Drivers read a charger's state from a cyan light line in its front cover. This part is the line's visible window.

Datum: the cover's front face, at the centre of the opening.

- The cover is 3 mm thick. Its opening has round ends and measures 52.3 × 7.3 mm at the back, about 0.1 mm less at the front.
- Five light guides end 5 mm behind the front face, at 10.4 mm pitch. Each end is 6.5 × 3 mm.
- The line must read as five segments, evenly lit, with no bright spots.
- The window lies flush with the cover and must not pass through it to the front.
- Outdoors in sun and rain, up to 50 °C, with blows of 5 J on the front.
- 20,000 a year.

The window has to spread light and take a blow, so it is moulded in a diffusing, translucent polycarbonate. The grade must be UV-stabilised, as plain polycarbonate yellows and turns brittle in the sun.

The front is 52 × 7 mm with round ends and fills the cover's 3 mm thickness, about 0.13 mm clear a side. Behind it a flange of 59 × 14 mm, 1.5 mm thick, stops it from passing through. The flange gives a ring of about 410 mm² to bond to the cover's back. A blow from the front loads that bond, so it needs an impact test.

Five pockets, 7.4 × 3.6 mm, open toward the light guides. They thin the window to 1.5 mm there and leave 3.5 mm between guide and diffuser for the light to spread. Four grooves, 0.3 mm deep, mark the segments on the front.

The mould parts at the flange, and both sides taper by 1° from it.

The part in CadQuery (millimetres):

```python
"""Light bar. The origin is at the cover's back face, 3 mm behind the brief's datum; z points to the front."""

from math import radians, tan
import cadquery as cq

WALL = 3
BAR_L = 52
BAR_W = 7
SEGMENTS = 5
LEDS = [((k - (SEGMENTS - 1) / 2) * BAR_L / SEGMENTS, 0) for k in range(SEGMENTS)]


def pads(spots, length, width, tip, root, draft=0.7):
    """Drafted ribs, lugs or pockets: length by width at the tip, wider toward the root."""
    more = 2 * abs(tip - root) * tan(radians(draft))
    pad = (
        cq.Workplane("XY", origin=(0, 0, root))
        .rect(length + more, width + more)
        .workplane(offset=tip - root)
        .rect(length, width)
        .loft(ruled=True)
        .val()
    )
    return cq.Workplane("XY").pushPoints(spots).eachpoint(lambda loc: pad.moved(loc))


bar = cq.Workplane("XY").slot2D(BAR_L, BAR_W).extrude(WALL, taper=1)
flange = cq.Workplane("XY").slot2D(BAR_L + 7, BAR_W + 7).extrude(-1.5, taper=1)
bar = bar.union(flange)
bar = bar.cut(pads(LEDS, 7.4, 3.6, WALL - 1.5, -1.5))
bar = bar.cut(
    pads([(x + BAR_L / SEGMENTS / 2, 0) for x, _ in LEDS[:-1]], 0.4, BAR_W + 1, WALL - 0.3, WALL + 0.1, 30)
)  # lines between the segments

result = bar
```
